A small walking robot needs the rear wall of its torso frame. Datum: inner face, midway between the hip axes; x right seen from behind, z up, mm.
1. Hip drives turn about (±33, 0), each with a 9 mm hub there and M2 threads at x ±6 and ±21, z ±7.5. Their own case screws lie at x ±40.5, z ±7.5. Each can react 1.67 N m in the wall's plane.
2. Hip brackets, 22.4 mm wide, sweep outside 23 mm radius, below the axes; from hanging they swing 10 degrees inward and 60 outward.
3. Frame threads, M2: (±9.5, 13.5), (±9.5, 42.8), (±48, 52.5), (±48, 76), (0, 87), (±40, 87), (±38.1, 24.7), (±43.1, 33.3).
4. A circuit board stands behind the wall, 6 mm from the inner face, on M3 screws at (±17, 18) and (±30.5, 80.5).
5. Servo plugs, 7.7 x 2.5, pass at (±28, 13.5); a 14 mm grommet sits at (0, 73).
6. Battery leads, 4.3 thick, with a 15.5 x 8.1 plug already on them, pass at (43.5, 42.5), in a slit 12 x 8 grommet.
7. Bundles are tied at (±40, 14.5), (±42.5, 73) and (40.7, 54).
8. Warm air escapes around z 55.
9. Covers limit x to ±54. 500 a year.

Everything here lies in one plane, so I keep the wall a flat laser-cut blank of 1.2 mm 5052-H32. If one hip's four screws take the full 1.67 N m, each sees 1670/(4 x 10.6) = 39 N, or 16 MPa of bearing in the sheet.

The upper part is 107.6 mm wide to reach the side screws. At that width the bottom corners would lie 23.5 mm from the hip axes, right at the edge of the brackets' sweep, so the plate narrows at 30 degrees to 87 mm at the waist.

The hubs turn in 14 mm holes. Slots of 12 x 5 mm pass the servo plugs. The battery's plug is too big for its grommet hole, so that hole has a 5 mm mouth to the plate's edge and the leads are laid in sideways. Pairs of 2.4 mm holes take the ties. Self-clinching standoffs for the board press into 4.2 mm holes, and a 64 x 13 mm slot lets the warm air out.

CAD program (OpenSCAD, mm):

```openscad
/* Back plate. It lies flat: the brief's z is y here, the inner face is z = 0 and the outer face looks toward +z. */

$fn = 96;

SHEET = 1.2;  // thickness of the plate
M2_CLEAR = 2.4;
COLLAR_D = 13;
IDLER_HOLES = [[12, -7.5], [12, 7.5], [27, -7.5], [27, 7.5]];
CASE_SCREWS = [[-7.5, -7.5], [-7.5, 7.5]];
HIP_X = 33;
TOP = 91.5;
WAIST_X = 43.5;
WAIST_Z = 25;
CHEST_X = 53.8;
TAPER = 30;  // the plates widen from the waist at this angle
PLATE_OUTLINE = [
    [WAIST_X, -11, 2],
    [WAIST_X, WAIST_Z, 3],
    [CHEST_X, WAIST_Z + (CHEST_X - WAIST_X) / tan(TAPER), 3],
    [CHEST_X, TOP - SHEET, 1]
];
COLLAR_HOLE = COLLAR_D + 1;
TOP_SCREWS = [[-40, 87], [0, 87], [40, 87]];
SIDE_SCREWS = [[48, 52.5], [48, 76]];
FLANGE_HOLE = 4.5;
STRAP_PITCH = 10;
STRAP_RISE = 2;
GROMMET_HOLE = 14;
WINDOW_Z = 73;
HIP_PORT = [28, 13.5];
PORT_SLOT = [12, 5];
// where the four bundles are tied to the back plate
LEG_ANCHOR = [40, 14.5];
ARM_ANCHOR = [42.5, WINDOW_Z];
ANCHOR_HALF = 3;
// on the right; it opens to the plate's edge, so the pack's leads are laid in and their plug needn't pass
PACK_PORT = [43.5, 42.5];
PACK_MOUTH = 5;
OVAL_HOLE = [12, 8];
PACK_ANCHOR = [40.7, 54];
PACK_ANCHOR_HALF = 2.2;
BACK_WINDOW = [64, 13];  // lets the air round the shoulder servos out
BACK_WINDOW_Z = 55;
BATTERY = [66, 36, 18.5];
LINER = [64, 32, 0.3];  // insulating paper on the floor and the roof of the battery bay
FLOOR_Z = 18;  // the battery bay's floor; floor and roof are screwed to this plate
HEADROOM = 1.2;  // the air over the pack
BATTERY_Z = FLOOR_Z + LINER[2];
ROOF_Z = BATTERY_Z + BATTERY[2] + HEADROOM + LINER[2];
SHELF_PITCH = 19;
BOARD_Z = 49;
BOARD_HOLES = [[-17, -31], [17, -31], [-30.5, 31.5], [30.5, 31.5]];
BOARD_SEAT_D = 4.2;

// The points, and their mirror images about the first axis's zero in reverse order.
function both(points) = concat(points, [
    for (i = [len(points) - 1 : -1 : 0])
        let (p = points[i])
        if (p[0] != 0) [for (k = [0 : len(p) - 1]) k == 0 ? -p[0] : p[k]]
]);

function unit(v) = v / norm(v);

// The arc that rounds corner b, on the way from a to c.
function corner_arc(a, b, c, r) =
    let (
        d = unit(b - a),
        e = unit(c - b),
        turn = atan2(d[0] * e[1] - d[1] * e[0], d * e),
        side = sign(turn),
        start = b - d * r * tan(abs(turn) / 2),
        centre = start + side * r * [-d[1], d[0]],
        from = atan2(start[1] - centre[1], start[0] - centre[0]),
        steps = ceil($fn * abs(turn) / 360)
    )
    [for (i = [0 : steps])
        let (angle = from + turn * i / steps)
        centre + r * [cos(angle), sin(angle)]];

// A polygon of (u, v, corner radius).
module outline(corners) {
    n = len(corners);
    xy = [for (c = corners) [c[0], c[1]]];
    polygon([
        for (i = [0 : n - 1])
            each corner_arc(xy[(i + n - 1) % n], xy[i], xy[(i + 1) % n], corners[i][2])
    ]);
}

module circles(centres, d) {
    for (p = centres) translate(p) circle(d = d);
}

// A slot along x, by its overall length and width.
module slot(size) {
    hull()
        for (s = [-1, 1])
            translate([s * (size[0] - size[1]) / 2, 0]) circle(d = size[1]);
}

// Points beside the slanted edge at +x, given as (outward from the edge, along its slope), as the brief's (x, z).
function at_strap(points) =
    let (c = cos(TAPER), s = sin(TAPER))
    [for (p = points) [
        WAIST_X + p[0] * c + (STRAP_RISE + p[1]) * s,
        WAIST_Z - p[0] * s + (STRAP_RISE + p[1]) * c
    ]];

STRAP_HOLES = [for (s = [-1, 1]) [-FLANGE_HOLE, s * STRAP_PITCH / 2]];
STRAP_SCREWS = at_strap(STRAP_HOLES);
FLOOR_SCREWS = both([[SHELF_PITCH / 2, FLOOR_Z - FLANGE_HOLE]]);
ROOF_SCREWS = both([[SHELF_PITCH / 2, ROOF_Z + FLANGE_HOLE]]);
BOARD_PILLARS = [for (p = BOARD_HOLES) [p[0], BOARD_Z + p[1]]];
ANCHORS = both([LEG_ANCHOR, ARM_ANCHOR]);

// The outline, with the holes for the hip drives, the frame's screws and the round grommet.
module torso_plate(servo_holes) {
    hip = [for (p = concat(servo_holes, CASE_SCREWS)) [HIP_X - p[0], p[1]]];
    difference() {
        outline(both(PLATE_OUTLINE));
        circles(both([[HIP_X, 0]]), COLLAR_HOLE);
        circles(concat(both(concat(hip, STRAP_SCREWS, SIDE_SCREWS)), TOP_SCREWS, FLOOR_SCREWS, ROOF_SCREWS), M2_CLEAR);
        circles([[0, WINDOW_Z]], GROMMET_HOLE);
    }
}

linear_extrude(height = SHEET)
    difference() {
        torso_plate(IDLER_HOLES);
        circles(BOARD_PILLARS, BOARD_SEAT_D);
        circles([for (p = ANCHORS, s = [-1, 1]) [p[0], p[1] + s * ANCHOR_HALF]], M2_CLEAR);
        for (p = both([HIP_PORT])) translate(p) slot(PORT_SLOT);
        translate([0, BACK_WINDOW_Z]) slot(BACK_WINDOW);
        translate(PACK_PORT) {
            slot(OVAL_HOLE);
            translate([0, -PACK_MOUTH / 2]) square([CHEST_X, PACK_MOUTH]);
        }
        circles([for (s = [-1, 1]) [PACK_ANCHOR[0] + s * PACK_ANCHOR_HALF, PACK_ANCHOR[1]]], M2_CLEAR);
    }
```
